Guests take their orders out of this compartment liner, which stands on a tub. Datum: the tub's ledge, on the robot's axis, x to the rear.

The tub's rim is 6 mm high; inside it measures x -152.8 to 168.3, y ±160.3. Bosses level with its top stand at x ±28, y ±169, with 5.5 mm holes. The shut door's inner face is at x -158. A foam frame, 291 x 193 mm outside and 8 mm wide, is centred at height 147 and should be squeezed to 5.5 mm. A box 240 wide and 150 high must pass.

Frame posts at x ±95 begin at y ±165; cables run above 254 mm. Technicians need a driver through the walls at x ±95, heights 49 and 234, on both sides, and through the rear at y ±110, height 15. Spills must run into the tub. 1,000 a year.

A smooth box without seams is easiest to wipe, so I mould it in ABS with 3 mm walls and round corners. It is 320 mm square at the foot and 250 mm high, and narrows by 0.55 degrees so that it leaves the mould.

The foot stands inside the tub's rim with 0.3 mm to spare. Whatever runs down the walls ends in the tub. Four ears reach over the rim to the bosses.

The walls lean, but the foam needs an even squeeze. The front therefore has an upright land at x -152.5, which is 5.5 mm from the shut door. The mouth inside the foam is 274 x 176 mm. A slide in the mould forms both. A plain land would thicken the leaning front wall from 3.5 mm at the foot to 5.8 mm above the mouth, where it would sink. A groove 3 mm wide therefore runs round under the middle of the foam, made by the same slide. It is 1.0 mm deep below the mouth and 2.8 mm above it, so that 3 mm of wall stay behind it. The foam is glued to the 2.5 mm of land on each side of the groove. The mouth's corners have a radius of only 4 mm: with 12 mm, a lump 6 mm wide would stay between mouth and groove. Below the foam the land stays plain, since it thickens the wall there only gradually, to 4.0 mm at most.

Ten 10 mm holes let the driver through and are closed with rubber plugs. They are drilled in a jig, since they lie on three walls, and each wall would need a slide.

CAD program (CadQuery, mm):

```python
"""Hood. Heights are from the floor: the tub's ledge, the brief's datum, is at BELT_Z."""

import math
import cadquery as cq

WALL = 3
SHELL_HOLE = 5.5  # for M4 in the large shells, whose shrinkage moves their holes by up to 1
DRAFT = 1  # degrees by which the mouth and the seal's groove widen outward
SHUT_OFF = 3  # and by which the wall under the ears leans
FAR = 400  # beyond everything, for cutting bodies
SIDES = (-1, 1)  # left, right
BELT_Z = 676
WAIST_Z = BELT_Z - WALL
UPPER_POST_X = 95
SHELL_SCREW_Z = (725, 910)
HOOD = (-152, 168, 160)
HOOD_Z = 926
HOOD_R = 12
LINER_DRAFT = 0.55
UPSTAND_H = 6
LINER_XY = [(a * 28, s * 169) for a in SIDES for s in SIDES]
MOUTH_W, MOUTH_Z = 274, (735, 911)  # its width, and the heights of its lower and upper edge
MOUTH_R = 4  # of its corners; rounder ones would leave a thick lump beside the groove
SEAL_X = HOOD[0] - 0.5
SEAL_W = 8
SEAL_SIZE = (MOUTH_W + 2 * SEAL_W + 1, MOUTH_Z[1] - MOUTH_Z[0] + 2 * SEAL_W + 1)
GROOVE_W = 3  # in the land under the seal, against sink marks
PLUG_D = 10  # holes in the hood, through which the side shells and the display are unscrewed
TRAY_Y = 110
ANGLE_HOLE = (15, 20)


def tan(angle):
    return math.tan(math.radians(angle))


def oblong(at, length, width, radius, height):
    """A rectangle with round corners, at a height over its plane."""
    return cq.Sketch().rect(length, width).vertices().fillet(radius).moved(cq.Location((at[0], at[1], height)))


def drafted(plane, at, length, width, radius, start, end, draft=DRAFT):
    """A rounded block of these sizes at start, which narrows toward end."""
    less = abs(end - start) * tan(draft)
    return (
        cq.Workplane(plane)
        .placeSketch(
            oblong(at, length, width, radius, start),
            oblong(at, length - 2 * less, width - 2 * less, radius - less, end),
        )
        .loft(ruled=True)
    )


def hood_body(inset=0):
    front, rear, half = HOOD
    body = drafted("XY", ((front + rear) / 2, 0), rear - front - 2 * inset, 2 * (half - inset),
                   HOOD_R - inset, BELT_Z - 1, HOOD_Z - inset, LINER_DRAFT)
    return body.faces(">Z").edges().fillet(6 - inset)


def hood_mouth():
    return drafted("YZ", (0, sum(MOUTH_Z) / 2), MOUTH_W, MOUTH_Z[1] - MOUTH_Z[0], MOUTH_R, HOOD[0] + 15, HOOD[0] - 70, -DRAFT)


EAR_Z = BELT_Z + UPSTAND_H


def liner_ears(z):
    """Four ears that tub and hood share."""
    return (
        cq.Workplane("XY", origin=(0, 0, z))
        .pushPoints([(x, y - math.copysign(4, y)) for x, y in LINER_XY])
        .rect(16, 22)
        .extrude(WALL)
        .edges("|Z")
        .fillet(5)
        .pushPoints(LINER_XY)
        .circle(SHELL_HOLE / 2)
        .cutBlind(WALL)
    )


def seal_land(start, end):
    """The upright strip of the hood's front on which the seal lies."""
    top = (sum(MOUTH_Z) + SEAL_SIZE[1]) / 2
    return cq.Workplane("XY", origin=(start, 0, BELT_Z)).box(end - start, SEAL_SIZE[0], top - BELT_Z, centered=(False, True, False))


def seal_groove():
    """It runs round under the middle of the seal, through the land and down to the leaning wall."""
    def block(grow, radius, draft):
        length, width = (v - SEAL_W + grow for v in SEAL_SIZE)
        return drafted("YZ", (0, sum(MOUTH_Z) / 2), length, width, radius, SEAL_X - 1, SEAL_X + 5, draft)
    return block(GROOVE_W, 1, DRAFT).cut(block(-GROOVE_W, MOUTH_R + GROOVE_W, -DRAFT)).cut(hood_body())


def under_ears():
    """The hood's ears reach over the tub's rim; under them its wall is drafted the other way."""
    return [drafted("XY", (x, math.copysign(HOOD[2] + 11.2, y)), 20, 24, 1, BELT_Z - 1, EAR_Z, SHUT_OFF) for x, y in LINER_XY]


def hood_wall(outside, z):
    """From the robot's axis to the inner face of a wall."""
    return outside - WALL - (z - BELT_Z + 1) * tan(LINER_DRAFT)


TRAY_PLUG_Z = WAIST_Z + ANGLE_HOLE[1] - 2
PLUGS = [cq.Plane(origin=(a * UPPER_POST_X, s * hood_wall(HOOD[2], z), z), normal=(0, -s, -tan(LINER_DRAFT))) for s in SIDES for a in SIDES for z in SHELL_SCREW_Z]
PLUGS += [cq.Plane(origin=(hood_wall(HOOD[1], TRAY_PLUG_Z), s * TRAY_Y, TRAY_PLUG_Z), normal=(-1, 0, -tan(LINER_DRAFT))) for s in SIDES]


def moulded_hood():
    above_belt = cq.Workplane("XY", origin=(0, 0, BELT_Z)).box(2 * FAR, 2 * FAR, FAR, centered=(True, True, False))
    hood = (
        hood_body()
        .intersect(above_belt)
        .union(liner_ears(EAR_Z))
        .union(seal_land(SEAL_X, SEAL_X + 4.5))
    )
    for body in [hood_body(WALL), hood_mouth(), seal_groove(), *under_ears()]:
        hood = hood.cut(body)
    return hood


hood = moulded_hood()
for plane in PLUGS:
    hood = hood.cut(cq.Workplane(plane).workplane(offset=1).circle(PLUG_D / 2).extrude(-(WALL + 2)))

result = hood
```
